- Holds the two side plates of an underwater vehicle at their distance.
- Each plate has a seat for it, 12.2 mm wide, 14.2 mm high and 3 mm deep, with 3.5 mm corner radii. The seats' floors are 386 mm apart and face each other.
- An M5 screw comes through each plate on the seat's axis and reaches 17 mm past the floor.
- People will use it as a handle: allow 150 N across its middle.
- It lives in chlorinated pool water.
- Four a year, all for one vehicle.

Hexagon bar, 12 mm across flats, drops into the seat with its corners up and down: 12 mm wide and 13.9 mm high. Its flats stop it turning while the end screws are tightened, which a round rod would not do without a spanner.

Sawn to 386 mm, the bar bears on both seat floors and sets the frame's width. Each end is tapped M5, 19 mm deep, so the 17 mm of screw never bottoms.

As a handle it sees 150 × 386 / 4 = 14,500 N mm. The section modulus at the corners is 180 mm³, so the stress is 80 MPa, a third of the yield of 6061-T6. Anodising protects it in the pool. The only work after sawing is drilling and tapping in a jig.

The model, in CadQuery:

```python
"""Tie rod."""

import math

import cadquery as cq

PITCH = {3: 0.5, 4: 0.7, 5: 0.8, 6: 1, 10: 1.5}
RUN_OUT = 2.5  # pitches of tap drill under a blind thread
DRILL_POINT = 0.3  # height of a 118 degree point, in diameters
HALF_WIDTH = 190  # centre line to the inner face of a plate
FRAME_THREAD = 19  # depth of the M5 threads in the cross members
POCKET_DEEP = 3
TIE_AF = 12  # hexagon bar
MEMBER_END = HALF_WIDTH + POCKET_DEEP


def tapped(m, depth):
    """A blind threaded hole that goes in along -Y from the origin."""
    d = m - PITCH[m]
    drilled = depth + RUN_OUT * PITCH[m]
    return (
        cq.Workplane("XY")
        .polyline(
            [
                (0, 0),
                (m / 2, 0),
                (m / 2, -depth),
                (d / 2, -depth),
                (d / 2, -drilled),
                (0, -drilled - DRILL_POINT * d),
            ]
        )
        .close()
        .revolve(360, (0, 0, 0), (0, 1, 0))
    )


end_hole = tapped(5, FRAME_THREAD).translate((0, MEMBER_END, 0))

corner = TIE_AF / math.sqrt(3)  # centre to a corner of the hexagon

rod = (
    cq.Workplane("XZ")
    .polyline(
        [
            (0, corner),
            (-TIE_AF / 2, corner / 2),
            (-TIE_AF / 2, -corner / 2),
            (0, -corner),
            (TIE_AF / 2, -corner / 2),
            (TIE_AF / 2, corner / 2),
        ]
    )
    .close()
    .extrude(MEMBER_END, both=True)
    .cut(end_hole)
    .cut(end_hole.mirror("XZ"))
)

result = rod
```
